A robot's side plate stands 40 mm off its tub on pins. Your part ties the two together so that vertical shear can't tilt the pins: up to 1 kN at the plate. It also braces a spring rail against the tub's floor, with up to 16 N m.

Datum: the plate's screw axis where it meets the tub's steel wall; x rearwards, y up, z outwards. The plate's inner face is z = 40, with a 6.6 hole for an M6 screw driven from outside. Nobody can reach behind it. The rail's flat underside is at y = 32.4, out to z = 32; the floor's underside is at y = -32.4.

Two suspension arms leave little room. One ends at x = -26. The other's end, 12 mm in radius, swings 62 mm about (84, -21.4), from 2° below level to 14° above. Mud and splashes reach it. Two per robot, 200 a year, left and right.

One bent plate does both jobs. A web stands square on the tub's wall, 64.8 mm high, so it fills the height from floor to rail and can be welded to tub and rail. It is 32 mm deep under the rail. The rail's 16 N m gives 16,000 / (2.5 x 32² / 6) = 38 MPa there.

A tab, 22 mm wide, is bent rearwards at z = 40 and lies flat on the side plate. The neck between web and tab is the weak section: with the tab clamped so that it can't turn, 1 kN at 8 mm gives 8,000 / (2.5 x 22² / 6) = 40 MPa. Both suit 2.5 mm S235, which welds well. Against mud and splashes it is painted after welding, with the nut's thread masked.

The tab ends 9 mm behind the screw, with 3 mm corner radii, and stays about 2 mm clear of the swinging arm. Its 8.7 mm hole takes an M6 clinch nut, since no spanner fits behind. The hole is close to the bend, so it is drilled after bending. The shape is symmetrical about mid-height and serves both sides.

The model, in FreeCAD:

```python
"""Front bracket. Stands between the two front arms, and braces the spring rail to the floor. x = 0 is the web's front face, 12 ahead of the screw's axis."""

import math
import FreeCAD as App
import Part
from FreeCAD import Vector

STOUT = 2.5
THICK = 4
CLINCH_D = 8.7
ROAD_Z = 66
PLATE_W = 194
TUB_W = 150
TUB_LOW = 55
ARM_HIGH = 22
PIN_LONG = PLATE_W - THICK - TUB_W
SEAT_DEEP = 4
SPRING_FITTED = 46.8
SEAT_Z = ROAD_Z + ARM_HIGH / 2 - SEAT_DEEP
RAIL_Z = SEAT_Z + SPRING_FITTED
RAIL_WIDE = 35
RAIL_CORNER = 3
GUSSET_ROOT = RAIL_WIDE - RAIL_CORNER
LOWER_GUSSET_HIGH = RAIL_Z - TUB_LOW
BRACKET_TAB, BRACKET_NUT = (21, 22), 12  # a tab's length and width, and its nut's distance from the web's front
FRONT_BRACKET_HIGH = LOWER_GUSSET_HIGH


def bent_section(long, top, root, t, y):
    """Section of a bent sheet, in the plane at y. The outer face runs from (long, top) through the corner (0, top) to (0, root)."""
    bend = Vector(2 * t, y, top - 2 * t)
    slant = Vector(-math.sqrt(0.5), 0, math.sqrt(0.5))
    a = Vector(long, y, top)
    b = Vector(bend.x, y, top)
    c = Vector(0, y, bend.z)
    d = Vector(0, y, root)
    e = Vector(t, y, root)
    f = Vector(t, y, bend.z)
    g = Vector(bend.x, y, top - t)
    h = Vector(long, y, top - t)
    edges = [
        Part.LineSegment(a, b).toShape(),
        Part.Arc(b, bend + slant * (2 * t), c).toShape(),
        Part.LineSegment(c, d).toShape(),
        Part.LineSegment(d, e).toShape(),
        Part.LineSegment(e, f).toShape(),
        Part.Arc(f, bend + slant * t, g).toShape(),
        Part.LineSegment(g, h).toShape(),
        Part.LineSegment(h, a).toShape(),
    ]
    return Part.Face(Part.Wire(edges))


high = FRONT_BRACKET_HIGH

long, wide = BRACKET_TAB
tab = bent_section(long, PIN_LONG, GUSSET_ROOT, STOUT, -wide / 2).extrude(Vector(0, wide, 0))
corners = [
    e for e in tab.Edges
    if abs(e.CenterOfMass.x - long) < 0.01 and abs(abs(e.CenterOfMass.y) - wide / 2) < 0.01
]
tab = tab.makeFillet(3, corners)

web = Part.makeBox(STOUT, high, GUSSET_ROOT, Vector(0, -high / 2, 0))
web = web.fuse(tab).removeSplitter()
hole = Part.makeCylinder(CLINCH_D / 2, 2 * STOUT, Vector(BRACKET_NUT, 0, PIN_LONG - 1.5 * STOUT))

result = web.cut(hole)
Part.show(result)
```
